- Purpose: turn separate red LEDs into two even glowing arcs round one eye of a toy robot, while the blue dots inside the arcs stay sharp.
- Datum: the eye's centre on the flat front of a black plate; +x points away from the nose.
- Arc slots in the plate: mean radius 8.8 mm, 1.6 mm wide, from 15 to 145 degrees above and below the x axis.
- Red LEDs: three behind each slot, on its mean radius at 35, 90 and 145 degrees. Their tops are 1.95 mm behind the plate's front.
- The opening for the dots: radius 7 mm, with an extension toward −x that is 6.6 mm high and ends at x −9.6. It must stay uncovered.
- The plate's front face is free for fixing. The part stays indoors and carries no load but its own weight in falls.
- 100,000 a year, two in each robot.

Only the arcs need scattered light, so a thin film goes over the slots and nowhere else. I die cut it from self-adhesive matt PET, 0.2 mm thick. A moulded diffuser would need a tool and a fixing for the same effect.

With three LEDs behind each slot the arcs are not even: each shows three bright spots. The LEDs are 8.4 mm apart and only 1.95 mm behind the film. Midway between two, 4.2 mm to the side of each, the film gets at best 2 / (1 + (4.2 / 1.95)²)² = 6% of the light it gets right over one. So I ask the LED board's designer for nine red LEDs behind each slot, evenly spaced from 15 to 145 degrees. They are then 2.5 mm apart. Counting only the nearest LEDs, the film gets 2 / (1 + (1.25 / 1.95)²)² = 1.00 midway, against 1 + 2 / (1 + (2.5 / 1.95)²)² = 1.29 right over one, or about 80%. The arcs are even only with that board; the film covers the whole of each slot, and suits it as it is.

The film is a C, 21.6 mm across outside and 14.8 mm inside. It overlaps the slots by 1.2 mm on the outside and 0.6 mm on the inside, which gives the adhesive a land on both edges. The inner edge follows the dots' opening, 0.4 mm clear of it, as an allowance for laying the film: cut to the opening's own edge and laid 0.3 mm off centre, it would cover 0.3 mm of the opening.

The gap in the C is 7.4 mm high, which clears the opening's extension toward the nose by the same 0.4 mm above and below. The ends of the arc slots stay about 0.5 mm inside the film there. The shape is symmetrical above and below, so turning it half round fits it to the other eye.

CAD program (build123d, mm):

```python
"""Diffuser. A C of matt film that spreads the red LEDs into arcs, and leaves the dots bare."""

from build123d import *

PUPIL_R, METER_OPENING = 7, (9.6, 3.3)  # the plate's opening for the dots: its radius, then how far its extension reaches toward -x, and up and down from the x axis
FILM_D, FILM_T = 21.6, 0.2  # over the arcs only
FILM_PLAY = 0.4  # between film and opening, for laying it

with BuildPart() as film:
    with BuildSketch():
        Circle(FILM_D / 2)
        Circle(PUPIL_R + FILM_PLAY, mode=Mode.SUBTRACT)
        Rectangle(FILM_D, 2 * (METER_OPENING[1] + FILM_PLAY), align=(Align.MAX, Align.CENTER), mode=Mode.SUBTRACT)
    extrude(amount=FILM_T)

result = film.part
```
